This is the seal between a robot's hull and its lift-off deck. It must keep out a metre of water and survive repeated opening.

From the machine's middle, the hull's milled rim is 510 wide, from y −608 to 600. Its mouth is 444 wide, from −550 to 550, with 10 mm corners. A notch 23 wide runs back from the mouth at x −184, rounded about y −586, for a stop button. Track frames stand against both sides of the rim.

Steel rings 16 mm across and 4 mm high set the closed gap. They sit round 22 screws: at x ±242 for every 150 from y −450 to 450, and at x ±70 and ±222 for y ±584. Both faces are flat. The screws' tapped holes run through the rim into the hull, and their threads are bedded in sealant. Sixty a year.

The gap closes to 4 mm, so I start from 6 mm closed-cell EPDM foam and squeeze it by a third. The steel rings carry the screws' force, so tightening harder cannot crush the seal.

It is one continuous ring, as a butt joint would be a place to leak. A laser cuts it from sheet, with no die to make for 60 a year. Holes of 16.5 mm clear the rings by a quarter millimetre all round. Inside them an unbroken band remains: about 12 mm at the sides and 26 at the ends. The foam cannot stop water that creeps down a screw into the hull, so the threads need fresh sealant each time the deck is closed.

The outside is 508 mm wide, 1 mm back from each side of the rim, to keep the foam off the track frames. The mouth and the button's notch follow the rim. Behind the notch the band narrows to 10.5 mm, the tightest place in the seal.

The model, in CadQuery:

```python
"""Deck gasket."""

import cadquery as cq

PANEL_THREAD = 20  # M20 x 1.5, for glands and all panel devices
HULL_X = 255
BOW_Y = 600
RIM_REAR = -608
OPENING = (-550, 550, 222)  # rear, front and half width of the hull's mouth
DECK_SCREWS = [(s * 242, y) for s in (-1, 1) for y in range(-450, 451, 150)] + [(s * x, y) for s in (-1, 1) for x in (70, 222) for y in (-584, 584)]
STOP_AT = (-184, -586)
GASKET_FREE = 6
GASKET_SPACER = (8.4, 16)
GASKET_PLAY = 1


def deck_ring(screw_hole, thickness, play=0):
    """The outline that rim, gasket and deck flange share. The stop button and its lead come down into the notch."""
    rear, front, half = OPENING
    opening = (
        cq.Workplane("XY", origin=(0, (rear + front) / 2, 0))
        .rect(2 * half, front - rear)
        .extrude(thickness)
        .edges("|Z")
        .fillet(10)
    )
    screws = cq.Workplane("XY").pushPoints(DECK_SCREWS).circle(screw_hole / 2).extrude(thickness)
    notch_width = PANEL_THREAD + 3
    notch = (
        cq.Workplane("XY", origin=(STOP_AT[0], rear, 0))
        .slot2D(2 * (rear - STOP_AT[1]) + notch_width, notch_width, 90)
        .extrude(thickness)
    )
    return (
        cq.Workplane("XY", origin=(0, (RIM_REAR + BOW_Y) / 2, 0))
        .rect(2 * (HULL_X - play), BOW_Y - RIM_REAR)
        .extrude(thickness)
        .edges("|Z")
        .fillet(4)
        .cut(opening)
        .cut(screws)
        .cut(notch)
    )


def make_deck_gasket():
    return deck_ring(GASKET_SPACER[1] + 0.5, GASKET_FREE, GASKET_PLAY)


result = make_deck_gasket()
```
